What joins a delta robot's upper arm to its shoulder shaft? That is your piece. The datum is the shaft's axis, in the arm's middle plane.

The shaft is 8 mm g6 and runs from 17.5 mm behind that plane to a spacer ring 9.5 mm in front. It has a 2 x 2 x 12 key at the middle, toward the arm, and a small sunk flat underneath, 13.5 mm behind.

The arm is a square tube, 15 mm outside and 12 mm inside. It starts 16 mm from the axis, with a cross hole for an M3 bolt 15 mm further on, parallel to the shaft.

Torque reverses at up to 2.8 N m, and no play is allowed. A hand may push the arm's end, 135 mm out, sideways with 150 N. With the arm level, a 3 mm gauge pin comes down from above onto the axis and must fix the angle. A frame rail lies 18.5 mm above. Forty a year.

Reversing torque without play rules out a key alone, so the hub clamps the shaft and the key only sets the angle. Two jaws, 6.4 mm wide, are slit at the front and freed by a 0.8 mm cross cut. One M3 screw, 7 mm from the axis, closes them. I estimate 3.1 N m of grip, which is close to the 2.8 N m and must be tested.

The barrel is 24 mm across and 27 mm long, and clears the rail by 6.5 mm. At the back a slot holds a nut for a set screw, which stands in the shaft's flat and stops the arm walking off.

An 11.7 mm square spigot, 22 mm long, leaves 0.15 mm a side for epoxy in the tube. The hand's push gives it 82 MPa at the bolt hole, even without the tube's help.

It is milled from 6061-T6, then broached, and slit late, while the barrel is still stiff for the bores. A 3 mm hole on top takes the gauge pin.

The model, in CadQuery:

```python
"""Arm hub. Origin on the shaft's axis, in the arm's middle plane: x toward the arm, y up, z to the front along the shaft."""

import math

import cadquery as cq

M3 = 3
CLEAR_M3 = 3.4
NUT_AF = 5.5
LEAD_IN = 0.3
RAIL = 20
ZERO_PIN = 3  # with the arm level, a gauge pin drops through the rail into the hub, and the encoder's zero is taught
LARGE_HUB = 25
LIP_T = 1.5
WAVE_T = 0.5
SHAFT = 8
SPACER_L = 2.5
KEY = 2
KEYWAY = 1
CLAMP_L, CLAMP_CUT, CLAMP_REACH, CLAMP_SLIT = 6.4, 0.8, 2.5, 1.5  # two slit jaws clamp the shaft
CLAMP_SCREW_AT = 7
CLAMP_SEAT = 7
CLAMP_NOTCH = 1.5
CLAMP_BLEND = 2.7
REAR_BEARING = RAIL / 2 + LIP_T + WAVE_T
HUB_D, HUB_L, HUB_NECK = 24, 27, 16
HUB_FRONT = REAR_BEARING - SPACER_L
HUB_BACK = HUB_FRONT - HUB_L
NUT_SLOT_L, NUT_SLOT_W, NUT_SLOT_AT, NUT_DEPTH = 8.2, 2.7, 7, 4
TUBE = 15
TUBE_HOLE = 15
BARREL_EDGE = 1
SPIGOT, SPIGOT_L, SPIGOT_CORNER = 11.7, 22, 1  # 0.15 a side for the epoxy
NECK_BLEND = 5.2
COLLAR_BEVEL, COLLAR_BEVEL_L = 1, 3.9  # the collars' bevels stop short of the barrels


def clamp_cuts(cut_side):
    """What frees the two jaws of a clamp. z = 0 is its screw's plane; the cross cut lies above (1) or below (-1)."""
    far = LARGE_HUB
    slit = cq.Workplane("XY").box(far, CLAMP_SLIT, CLAMP_L).translate((-far / 2, 0, 0))
    notch = (  # notch for the screw's head
        cq.Workplane("XY")
        .box(far, far, CLAMP_L)
        .edges("|Z")
        .fillet(CLAMP_BLEND)
        .translate((-CLAMP_NOTCH - far / 2, -CLAMP_SEAT - far / 2, 0))
    )
    cross_cut = (
        cq.Workplane("XY")
        .box(far, 2 * far, CLAMP_CUT)
        .translate((CLAMP_REACH - far / 2, 0, cut_side * (CLAMP_L + CLAMP_CUT) / 2))
    )
    screw = cq.Workplane("XZ", origin=(-CLAMP_SCREW_AT, -CLAMP_SEAT, 0))
    clearance = screw.circle(CLEAR_M3 / 2).extrude(-CLAMP_SEAT)
    thread = screw.circle(M3 / 2).extrude(-far)
    return slit.union(notch).union(cross_cut).union(clearance).union(thread)


def neck(radius, width, length, blend):
    """A barrel's section, with a neck that runs out along +x."""
    blend_y = width / 2 + blend
    blend_x = math.sqrt((radius + blend) ** 2 - blend_y**2)
    x = blend_x * radius / (radius + blend)
    y = blend_y * radius / (radius + blend)
    return (
        cq.Workplane("XY")
        .moveTo(blend_x, -width / 2)
        .lineTo(length, -width / 2)
        .lineTo(length, width / 2)
        .lineTo(blend_x, width / 2)
        .tangentArcPoint((x, y), relative=False)
        .threePointArc((-radius, 0), (x, -y))
        .tangentArcPoint((blend_x, -width / 2), relative=False)
        .close()
    )


def arm_end(diameter, collar, length):
    """Collar and square spigot for one end of the arm's tube."""
    bevelled = (
        cq.Workplane("YZ", origin=(length - COLLAR_BEVEL_L, 0, 0))
        .rect(collar, collar)
        .extrude(COLLAR_BEVEL_L)
        .edges("|X")
        .chamfer(COLLAR_BEVEL)
    )
    spigot = (
        cq.Workplane("YZ", origin=(length, 0, 0))
        .rect(SPIGOT, SPIGOT)
        .extrude(SPIGOT_L)
        .edges("|X")
        .fillet(SPIGOT_CORNER)
        .faces(">X")
        .edges()
        .chamfer(0.5)
    )
    hole = cq.Workplane("XY").center(length + TUBE_HOLE, 0).circle(CLEAR_M3 / 2).extrude(collar, both=True)
    return (
        neck(diameter / 2, collar, length - COLLAR_BEVEL_L, NECK_BLEND)
        .extrude(collar / 2, both=True)
        .union(bevelled)
        .union(spigot)
        .cut(hole)
    )


HUB_CLAMP = (0, 0, HUB_FRONT - CLAMP_L / 2)
HUB_SET_SCREW = (0, 0, HUB_BACK + NUT_DEPTH)

hub = (
    cq.Workplane("XY", origin=(0, 0, HUB_BACK))
    .circle(HUB_D / 2)
    .extrude(HUB_L)
    .edges("%CIRCLE")
    .chamfer(BARREL_EDGE)
    .union(arm_end(HUB_D, TUBE, HUB_NECK))
    .cut(cq.Workplane("XY").circle(SHAFT / 2).extrude(HUB_L, both=True))
    .faces("<Z or >Z")
    .edges(cq.selectors.RadiusNthSelector(0))
    .chamfer(LEAD_IN)
)

keyway_l = SHAFT / 2 + KEYWAY
hub = hub.cut(cq.Workplane("XY").box(keyway_l, KEY, 2 * HUB_L).translate((keyway_l / 2, 0, 0)))

nut_slot = (  # takes the set screw's nut
    cq.Workplane("XY", origin=(0, -NUT_SLOT_AT, HUB_BACK))
    .rect(NUT_SLOT_L, NUT_SLOT_W)
    .extrude(NUT_DEPTH + NUT_AF / 2)
    .edges("|Z")
    .fillet(1)
)
hub = (
    hub.cut(nut_slot)
    .cut(cq.Workplane("XZ", origin=HUB_SET_SCREW).circle(CLEAR_M3 / 2).extrude(HUB_D))
    .cut(cq.Workplane("XZ").circle(ZERO_PIN / 2).extrude(-HUB_D))
    .cut(clamp_cuts(-1).translate(HUB_CLAMP))
)

result = hub
```
